This piston is the valve that lets soft ice cream out of a dispensing head. Down is shut; lifting it 50 mm opens it fully.

Heights are from the head's underside:
- smooth bore, 26 mm, from 16 to 119 mm, with a flared top;
- side port, 14 mm, centred at 29 mm, at up to 0.5 bar, its edge in the bore rounded by hand so that a ring can pass;
- nozzle below, its bore tapering from 22 mm at height 10 to 17 mm at height -8, where the star-shaped outlet begins;
- lifting claw when shut: a hook from 125 to 131 mm with a 14 mm slot, and above it a space 25 mm wide up to 138 mm, its corners rounded to 2.6 mm. Claw and piston part by sliding sideways.

Shut, it must not drip, and as little product as possible may stay in the nozzle to melt. It is taken apart and washed daily, without tools. Service is at -5 to 30 °C, in contact with food. Quantity: 360 a year.

Acetal suits food, slides well and turns cleanly; at 360 a year a mould is not worth buying. The body is 25.8 mm, 0.1 mm clear of the bore all round.

Two O-rings, 22 x 2.5, sit at heights 18.5 and 54, one on each side of the port. When shut, pressure between them has no net push along the piston. Their grooves are 22 mm at the root, which squeezes the cord from 2.5 to 2 mm.

Below the body a cone from 21.4 to 16.4 mm follows the nozzle's taper with under 0.4 mm of gap and stops 0.5 mm above the star, so little product is left to melt. Lifted 50 mm, its tip stands above the port, and the upper ring is still in the bore.

At the top a 12 mm neck, 10 mm long, and a 22 mm head fit the claw with about 0.75 mm of lift play: the head's lower rim meets the claw's rounded corners just before the flat of the hook. Being round, they engage at any angle.

The model, in CadQuery:

```python
"""Draw piston, shut. z = 0 lies 60 mm above the head's underside."""

import cadquery as cq

PISTON_BORE = 26
PISTON_GROOVES = (-41.5, -6)
PISTON_GROOVE_D = 22
PISTON_GROOVE_W = 3.15
CLAW_Z = (65, 71, 78, 90)
PISTON = [(16.4, -67.5), (21.4, -49.5), (24.8, -49.5), (PISTON_BORE - 0.2, -49), (PISTON_BORE - 0.2, 61), (23.8, 62), (22, 62), (22, 76.5), (19, CLAW_Z[2])]  # shut, its nose fills the nozzle
PISTON_NECK = (12, 62, 72)


def turned(profile):
    """A profile of (diameter, z) revolved about z."""
    points = [(0, profile[0][1])] + [(d / 2, z) for d, z in profile] + [(0, profile[-1][1])]
    return cq.Workplane("XZ").polyline(points).close().revolve(360, (0, 0), (0, 1))


def groove(root, z0, z1):
    return cq.Workplane("XY", origin=(0, 0, z0)).circle(root / 2 + 15).circle(root / 2).extrude(z1 - z0)


def piston_body():
    body = turned(PISTON)
    for z in PISTON_GROOVES:
        body = body.cut(groove(PISTON_GROOVE_D, z - PISTON_GROOVE_W / 2, z + PISTON_GROOVE_W / 2))
    return body


def make_draw_piston():
    return piston_body().cut(groove(*PISTON_NECK))


result = make_draw_piston()
```
